Each front wheel of a buildable toy car swivels on two 8 mm balls, 20 mm apart one above the other, and an arm is wanted that carries one of these balls from a fixed cross rod, 160,000 a year. From the ball's centre, the rod is 10 mm square, lies level with the ball and ends 15 inboard, with 8 mm holes running fore and aft at 20, 30 and 40, where pins 20 long can pass through arm and rod together. The ball enters from the wheel-axle side and turns 21° each way under up to 18 N, while the hollow rim (inner radius 22.5, about an axle 10 from the ball, its inner edge 2.5 inboard of the ball) swings with it, and so does the axle's tube, 10.6 across, from 5 inboard of the ball to 15 outboard.

A fork straddles the rod, so each pin is held on both sides of it. The cheeks are 5 thick with a gap of 10.04, which makes the fork 20 wide, the length of the pins. All three holes are there, so the pins can stand 20 apart.

The ball's seat has 0.2 of play and is open toward the axle. The ball drops in without force, and a dome stops it from going through; the facing arm keeps it there. From the outermost hole the fork narrows to a ring of 5.4 radius and 5 high, which stays 2.2 clear of the axle's tube, and the rim can swing round it.

At the outermost hole, 18 N x 20 mm is 360 N mm. On what is left of two 5 x 10 cheeks round 8 mm holes, that is about 4.5 MPa, so ABS is ample. The arm is injection moulded, parted at mid-height, with a side core for each cheek's holes.

CAD program (build123d, mm):

```python
"""Arm. Origin in the ball seat, which opens toward -z; the fork points to -x."""

import math
from functools import cache
from build123d import *

PITCH = 10
HALF = PITCH / 2
HOLE = 8
MOUTH = HOLE + 0.04  # holes narrow from their mouths by the draft; the moulds are trimmed to hold them to 0.01, as a kit needs
RING = 0.04
RING_AT = 2.5
RING_RAMP = 0.5
PLAY = 0.2  # of running fits
LEAD = 0.3  # lead-in chamfers
DRAFT = 0.55
HOLE_DRAFT = 1
END_DEPTH = 8.5  # a hole's depth unless told; the arm's are shorter
DIMPLE = [(-1.6, 3.9), (1.6, 3.9), (0, 1.9)]  # corings between the holes
KINGPIN_X = 60
BALL = 8
BALL_PLAY = PLAY
SEAT_DOME = 28
ARM_X, ARM_RING = 40, 5.4  # the arm's outermost hole, from the car's middle like KINGPIN_X, the ball's place; the radius round its ball seat
ARM_HOLES = [ARM_X - KINGPIN_X - k * PITCH for k in (2, 1, 0)]
CUT = Mode.SUBTRACT
SIDES = (1, -1)


def sin(angle):
    return math.sin(math.radians(angle))


def facing(origin, way):
    """A place whose z points the given way."""
    return Plane(origin, z_dir=way).location


def turned(*profile):
    """A body of revolution about z, from (radius, z) points."""
    with BuildPart() as body:
        with BuildSketch(Plane.XZ):
            Polygon(*profile, align=None)
        revolve()
    return body.part


def put(feature, *places, mode=Mode.ADD):
    """Adds a feature to the piece being built, or cuts it, at each place."""
    with Locations(*places):
        add(feature, mode=mode)


def hole_r(depth, diameter=MOUTH):
    return diameter / 2 - depth * sin(HOLE_DRAFT)


def ring(radius, at=RING_AT, flat=0, height=RING):
    """The (radius, z) points of a hole's ring, or with a flat of the groove for it; radius gives the plain face's at each z."""
    crest = [(radius(at) - height, z) for z in sorted({at - flat, at + flat})]
    start, end = at - flat - RING_RAMP, at + flat + RING_RAMP
    return [(radius(start), start), *crest, (radius(end), end)]


def flipped(points):
    return [(r, -z) for r, z in points[::-1]]


@cache
def end_hole(diameter=MOUTH, depth=END_DEPTH):
    wall = [(hole_r(LEAD, diameter), LEAD), *(ring(hole_r) if diameter == MOUTH else []), (hole_r(depth, diameter), depth)]
    return turned(*flipped([(0, -0.1), (diameter / 2 + LEAD + 0.1, -0.1), *wall, (0, depth)]))


heel, knee, r = ARM_HOLES[0] - HALF, ARM_HOLES[-1] + 6, (BALL + BALL_PLAY) / 2
with BuildPart() as arm:
    with BuildSketch():
        half = [(heel - 1, PITCH), (knee, PITCH), (0, ARM_RING - 2)]
        Polygon(*[(x, -y) for x, y in half], *half[::-1], align=None)
    extrude(amount=HALF, both=True, taper=DRAFT)
    with BuildSketch():
        gap = [(heel - 2, HALF + 0.02), (knee - 0.5, HALF + 0.02), (-ARM_RING - 1.5, 2)]
        Polygon(*[(x, -y) for x, y in gap], *gap[::-1], align=None)
    extrude(amount=HALF, both=True, taper=-DRAFT, mode=CUT)
    Cylinder(ARM_RING, HALF)
    with BuildSketch(Plane.XZ):
        half = [(ARM_HOLES[0], HALF), (knee - 1, HALF), (-ARM_RING - 0.5, HALF / 2), (ARM_RING + 1, HALF / 2)]
        Polygon(*[(x, -z) for x, z in half], *half[::-1], align=None)
        with Locations((ARM_HOLES[0], 0)):
            Circle(HALF)
    extrude(amount=PITCH + 1, both=True, mode=Mode.INTERSECT)
    put(end_hole(MOUTH, HALF + 0.5), *[facing((x, side * PITCH, 0), (0, side, 0)) for x in ARM_HOLES for side in SIDES], mode=CUT)
    with BuildSketch(Plane.XZ.offset(PITCH - 1)):
        with Locations(*[Pos(x + HALF, 0) * Rot(0, 0, turn) for x in ARM_HOLES[:-1] for turn in (0, 180)]):
            Polygon(*DIMPLE, align=None)
    corings = extrude(amount=1, taper=-2, mode=CUT)
    mirror(corings, about=Plane.XZ, mode=CUT)
    with BuildSketch(Plane.XZ):
        with BuildLine():
            Polyline((0, HALF), (0, -HALF), (r + LEAD, -HALF), (r + LEAD, -HALF / 2), (r, LEAD - HALF / 2), (r, 0))
            dome = CenterArc((0, 0), r, 0, SEAT_DOME)
            Polyline(dome @ 1, ((dome @ 1).X, HALF), (0, HALF))
        make_face()
    revolve(mode=CUT)

result = arm.part
```
